When one leg of a toy robot swings forward, the other must swing back by the same angle, up to 10°, once or twice a second and without oil. The piece that couples them turns on a vertical plastic post, 5 mm across and 3.6 mm long between a floor and a screw's washer head, 7 mm below the legs' common axis; measured from the post, each leg's inner wall lies from 25.25 to 26.85 mm out and has an upright slot 3.28 mm wide, and on the way there the body leaves an opening 6.6 mm from front to back. A driven foot can put 36 N on each slot, and the yearly need is 100,000.

A straight beam with a pin at each end does this: one leg pushes its pin forward and the other pin goes back. At 7 mm below the hip, 10° moves the leg 1.2 mm, so the beam turns only about 2.7°, and its pins slide slightly in the upright slots.

I mould it in acetal, which slides dry on the ABS of post and legs. The pins are 3 mm and reach 28.1 mm out, right through the legs' walls. With 36 N acting 1.65 mm from the beam's end, a pin sees about 22 MPa.

The beam is 3.2 mm thick, which leaves 0.4 mm of play along the post. From the post outward it tapers from 10.4 to 3.4 mm wide. The load's lever shrinks the same way, so the arms stay at or below about 24 MPa, and the narrow ends clear the opening as they swing. The bore is 5.07 mm with a lead-in at both ends.

CAD program (CadQuery, mm):

```python
"""Rocker."""

import cadquery as cq

WALL = 1.6
DRAFT = 1.0
PLAY = 0.1  # the beam ends this far inside the body's side
POST = 5.0
PELVIS_X = 24.5
LEG_X = 32
HIP_GAP = 0.75
LEG_FACE = PELVIS_X + HIP_GAP - LEG_X
ROCKER_PIN = 3
ROCKER_PLAY = 0.14


def whole(half):
    """A symmetric outline from its half at +u."""
    return [*half, *((-u, v) for u, v in half[::-1])]


FRAME_X = PELVIS_X - WALL
ROCKER_X = LEG_X + LEG_FACE + WALL / 2

points = whole([(2, -5.2), (8, -3.6), (PELVIS_X - PLAY, -1.7), (PELVIS_X - PLAY, 1.7), (8, 3.6), (2, 5.2)])
outline = cq.Wire.makePolygon([cq.Vector(u, v, 0) for u, v in points], close=True)
outline = outline.fillet2D(10, [v for v in outline.Vertices() if 3 < abs(v.Y) < 4])
outline = outline.fillet2D(5, [v for v in outline.Vertices() if abs(v.Y) > 5])

beam = (
    cq.Workplane("XY")
    .add(outline)
    .toPending()
    .extrude(ROCKER_PIN / 2 + 0.1, taper=DRAFT)
    .mirror("XY", union=True)
    .faces(">Z")
    .workplane(origin=(0, 0, 0))
    .hole(POST + ROCKER_PLAY / 2)
    .faces("|Z")
    .edges(cq.selectors.RadiusNthSelector(0))
    .chamfer(0.25)
)

pin = (
    cq.Workplane("YZ")
    .workplane(offset=FRAME_X)
    .circle(ROCKER_PIN / 2)
    .extrude(ROCKER_X + 2.1 - FRAME_X)
    .faces(">X")
    .edges()
    .chamfer(0.4)
)

result = beam.union(pin).union(pin.mirror("YZ"))
```
